This is the sliding half of a scooter's belt pulley. Heights start at the belt face's inner edge (radius 16 mm) and run away from the belt.

- Belt: face at 14 degrees from the radial plane; the belt reaches radius 50.2 mm.
- Pressed-in bushing: 30.07 mm outside, 30 mm long.
- Six rollers, 18 × 14 mm, 13.7 g, lie 37.5 degrees either side of three guides spaced 120 degrees.
- Opposing plate at idle: ramps 24.9 mm high at radius 30.5, falling outward at 30 degrees to an 86.5 mm rim; centre 37.4 mm high; 24 mm wide pads at the guides reach down to 16.3 mm.
- Guides: slots 6.14 mm wide, radius 34.8 to 42.2, 13.9 to 21.4 mm high at idle. Each pushes 85 N sideways.

Thrown outward, the rollers must lift the plate 10 mm or more, with thrust at steady speed within 15%. One-sided belt thrust tilts the part with 47 N m each turn, up to 8,500 rpm. Limits: 120 mm diameter, 38 mm high. 100,000 a year.

Ramps, walls and ribs in one piece at 100,000 a year point to die-cast A380, pulled along the axis. Only the turned faces, such as cone, rim and bore, are cut afterwards.

Each track floor is a 70 mm arc, from 32.5 degrees at idle to 42.4 degrees at the roller's outer stop. The steepening offsets the roller's growing pull, so thrust varies by about 6%, and the plate lifts 11.2 mm. Tracks are 14.6 mm wide at the bottom, which leaves a roller 0.6 mm of end play.

Three ribs take the guides. They are 5.4 mm wide at the top and 5.8 mm at the guide's lowest point, so a slot keeps 0.3 mm of play there. At 37 mm high they still hold the whole guide after the lift. A lower web ties each to the rim.

The bushing seats against a shoulder in a 30 mm bore. Tilt works on the V where paired walls meet the hub, so the roots get 1 mm radii and the V's top a 4 mm sweep. The 106 mm diameter covers the belt's highest position.

CAD program (FreeCAD, mm):

```python
"""Movable sheave."""

import FreeCAD as App
import Part
from FreeCAD import Vector
from math import cos, hypot, radians, sin, tan

RIBS = (0, 120, 240)
TRACK_ANGLE = 37.5
TRACKS = [rib + side * TRACK_ANGLE for rib in RIBS for side in (-1, 1)]
DRAFT, TRACK_DRAFT, SLIDE_DRAFT = 1.5, 1, 0.5  # on free walls, beside the rollers, on ribs and guides
ROLLER_D = 18
BUSH_D = 30
BUSH_EDGE = 0.3
SHEAVE_R, STEP_Z, EDGE, CORNER = 53, 19, 0.5, 0.8
RIM_R, RIM_IN_R, RIM_Z = 49.5, 46, 27.5
CONE_R, CONE_ANGLE, FLOOR = 16, 14, 2.6  # belt face for a 28 degree V-belt
HUB_R, HUB_FLAT, HUB_Z, MOUTH_D = 20.3, 18.4, 32.5, 29
SHOULDER_D, SHOULDER_T, LEAD_IN = 26.4, 1.5, 1  # the bushing is pressed in from the belt side
TRACK_W, TRACK_END, WALL, WALL_Z, WALL_KNEE, WALL_FALL, POCKET_NOSE = 14.6, 45.3, 1.75, 21.5, 32.5, 30, 2
TRACK_CORNER, V_ROOT = 1, 4  # radii where the walls join the hub and carry the belt's tilt; a roller's chamfer clears the first
RIB_W, RIB_IN, RIB_OUT, RIB_Z, WEB_Z = 5.4, 35.8, 42, 37, 27
CURVE_R, CURVE_START, ROLLER_Z, TRACK_FLOOR = 70, 32.5, 16, 3  # ramp under a roller: radius, slope and roller height at idle
LEDGE_Z = 16.2  # past the roller's reach the ramp ends in a ledge, which takes the plate's rim only when the rollers are worn out


def slope(angle):
    return tan(radians(angle))


def radius(point):
    return hypot(point.x, point.y)


def midpoint(edge):
    return edge.valueAt((edge.FirstParameter + edge.LastParameter) / 2)


def around(part, angle):
    return part.rotated(Vector(0, 0, 0), Vector(0, 0, 1), angle)


def cone_z(r):
    return (r - CONE_R) * slope(CONE_ANGLE)


def upright(points, y=0):
    return [Vector(x, y, z) for x, z in points]


def side(points):
    """A wide block, from its outline seen from the side."""
    outline = upright(points, -HUB_R)
    return Part.Face(Part.makePolygon(outline + outline[:1])).extrude(Vector(0, 2 * HUB_R, 0))


def slab(width, z, angle):
    """The space between two drafted walls, which are this far apart at height z."""
    bottom, top = -1, RIB_Z + 1
    low = width / 2 + (z - bottom) * slope(angle)
    high = width / 2 + (z - top) * slope(angle)
    outline = [Vector(0, -low, bottom), Vector(0, low, bottom), Vector(0, high, top), Vector(0, -high, top)]
    return Part.Face(Part.makePolygon(outline + outline[:1])).extrude(Vector(SHEAVE_R, 0, 0))


def revolved(wire):
    # half section through a track, so that the seams of turned faces stay out of the pockets
    section = around(Part.Face(wire), TRACK_ANGLE)
    return section.revolve(Vector(0, 0, 0), Vector(0, 0, 1), 360)


def turned(points):
    outline = upright(points)
    return revolved(Part.makePolygon(outline + outline[:1]))


def flank_edges(part):
    """The edges beside a roller, without those that run across the track."""
    return [e for e in part.Edges if abs(e.CenterOfMass.y) > TRACK_W / 4]


PATH_R = CURVE_R - ROLLER_D / 2
LOW = Vector(HUB_FLAT + (HUB_Z - ROLLER_Z) * slope(DRAFT) + ROLLER_D / 2, 0, ROLLER_Z)
CURVE = LOW + Vector(-sin(radians(CURVE_START)), 0, cos(radians(CURVE_START))) * PATH_R
BUSH_SEAT = [(BUSH_D / 2 + BUSH_EDGE, 0), (BUSH_D / 2, LEAD_IN), (BUSH_D / 2, HUB_Z - SHOULDER_T),
             (SHOULDER_D / 2, HUB_Z - SHOULDER_T), (SHOULDER_D / 2, HUB_Z - EDGE), (MOUTH_D / 2, HUB_Z)]

start, finish = HUB_FLAT - WALL, RIM_IN_R + 1  # tracks and ribs are rooted in hub and rim

# what a roller runs in
foot = cone_z(TRACK_END) + TRACK_FLOOR
room = Part.makeCylinder(CURVE_R, 2 * HUB_R, Vector(CURVE.x, HUB_R, CURVE.z), Vector(0, -1, 0))
room = room.fuse(side([(WALL_KNEE, LEDGE_Z), (finish, LEDGE_Z), (finish, RIM_Z), (WALL_KNEE, RIM_Z)]))
room = room.common(side([(start, cone_z(start) + TRACK_FLOOR), (TRACK_END - (RIM_Z - foot) * slope(DRAFT), foot),
                         (TRACK_END, RIM_Z), (start, RIM_Z)]))

# all that lies outside a flat of the hub
outside = side([(HUB_FLAT + HUB_Z * slope(DRAFT), 0), (SHEAVE_R, 0), (SHEAVE_R, HUB_Z), (HUB_FLAT, HUB_Z)])

groove = room.common(slab(TRACK_W, ROLLER_Z - ROLLER_D / 2, -TRACK_DRAFT)).common(outside)  # it ends on the hub's flat
groove = groove.makeFillet(TRACK_CORNER, [e for e in flank_edges(groove) if e.CenterOfMass.x < HUB_FLAT + 1])
groove = groove.makeFillet(EDGE, [e for e in flank_edges(groove) if e.CenterOfMass.z < ROLLER_Z - ROLLER_D / 4])

# the curved ramp, and the block for its two walls
fall = (TRACK_END - WALL_KNEE) * slope(WALL_FALL)
track = side([(start, 0), (finish, 0), (finish, RIM_Z), (start, RIM_Z)]).cut(room)
track = track.fuse(side([(start, 0), (TRACK_END, 0), (TRACK_END, WALL_Z - fall), (WALL_KNEE, WALL_Z), (start, WALL_Z)]))
track = track.common(slab(TRACK_W + 2 * WALL, WALL_Z, DRAFT))

# with a flat toward each roller
hub = turned([(0, 0), (HUB_R + HUB_Z * slope(DRAFT), 0), (HUB_R, HUB_Z), (0, HUB_Z)])
for angle in TRACKS:
    hub = hub.cut(around(outside, angle))

# the top of the V between two tracks sweeps up into the hub's corner
root_r = HUB_R - CORNER
middle = V_ROOT * (1 - sin(radians(45)))
inner, outer, sweep, upper = upright(
    [(root_r, WALL_Z), (root_r + V_ROOT, WALL_Z), (root_r + middle, WALL_Z + middle), (root_r, WALL_Z + V_ROOT)], -WALL
)
root = Part.Face(Part.Wire([
    Part.makeLine(inner, outer),
    Part.Arc(outer, sweep, upper).toShape(),
    Part.makeLine(upper, inner),
])).extrude(Vector(0, 2 * WALL, 0))

# a post, tied to the rim by a lower web
rib = side([(RIB_IN - RIB_Z * slope(DRAFT), 0), (finish, 0), (finish, WEB_Z), (RIB_OUT + (RIB_Z - WEB_Z) * slope(DRAFT), WEB_Z),
            (RIB_OUT, RIB_Z), (RIB_IN, RIB_Z)]).common(slab(RIB_W, RIB_Z, SLIDE_DRAFT))
rib = rib.makeFillet(CORNER, [e for e in rib.Edges if e.Length > RIB_Z])
rib = rib.makeFillet(EDGE, max(rib.Faces, key=lambda f: f.CenterOfMass.z).Edges)  # leads the guide on

floor_r = RIM_IN_R - (RIM_Z - cone_z(RIM_IN_R) - FLOOR) * slope(DRAFT)
step = upright([
    (0, 0),
    (SHEAVE_R, 0),
    (SHEAVE_R, STEP_Z - EDGE),
    (SHEAVE_R - EDGE, STEP_Z),
    (RIM_R + CORNER, STEP_Z),
])
rim = upright([
    (RIM_R, STEP_Z + CORNER),
    (RIM_R, RIM_Z - EDGE),
    (RIM_R - EDGE, RIM_Z),
    (RIM_IN_R, RIM_Z),
    (floor_r, cone_z(floor_r) + FLOOR),
    (CONE_R, FLOOR),
    (0, FLOOR),
    (0, 0),
])
bend = CORNER * (1 - sin(radians(45)))
corner = Part.Arc(step[-1], Vector(RIM_R + bend, 0, STEP_Z + bend), rim[0]).toShape()
sheave = revolved(Part.Wire(Part.makePolygon(step).Edges + [corner] + Part.makePolygon(rim).Edges))
for angle in TRACKS:
    sheave = sheave.fuse(around(track, angle))
for angle in RIBS:
    sheave = sheave.fuse(around(root, angle + 60))
for angle in TRACKS:
    sheave = sheave.cut(around(groove, angle))
sheave = sheave.fuse(hub)
for angle in RIBS:
    sheave = sheave.fuse(around(rib, angle))

# belt face and bushing seat
sheave = sheave.cut(turned([(CONE_R, 0), (SHEAVE_R, 0), (SHEAVE_R, cone_z(SHEAVE_R))]))
sheave = sheave.cut(turned(BUSH_SEAT + [(0, HUB_Z), (0, 0)]))
sheave = sheave.removeSplitter()

noses = [
    e for e in sheave.Edges
    if e.Length > WALL
    and HUB_R + WALL < radius(midpoint(e)) < WALL_KNEE
    and abs(e.tangentAt(e.FirstParameter).z) > 0.9
]
sheave = sheave.makeFillet(POCKET_NOSE, noses)  # where two walls meet

floors = [
    f for f in sheave.Faces
    if isinstance(f.Surface, Part.Cone)
    and f.normalAt(f.ParameterRange[0], f.ParameterRange[2]).z > 0.9
    and f.CenterOfMass.z < STEP_Z
]
sheave = sheave.makeFillet(CORNER, [e for f in floors for e in f.Edges])

rim_edges = [e for e in sheave.Edges if radius(midpoint(e)) > SHEAVE_R - 0.1]
sheave = sheave.makeChamfer(EDGE, [min(rim_edges, key=lambda e: e.CenterOfMass.z)])  # the edge that the belt passes

result = sheave
Part.show(result)
```
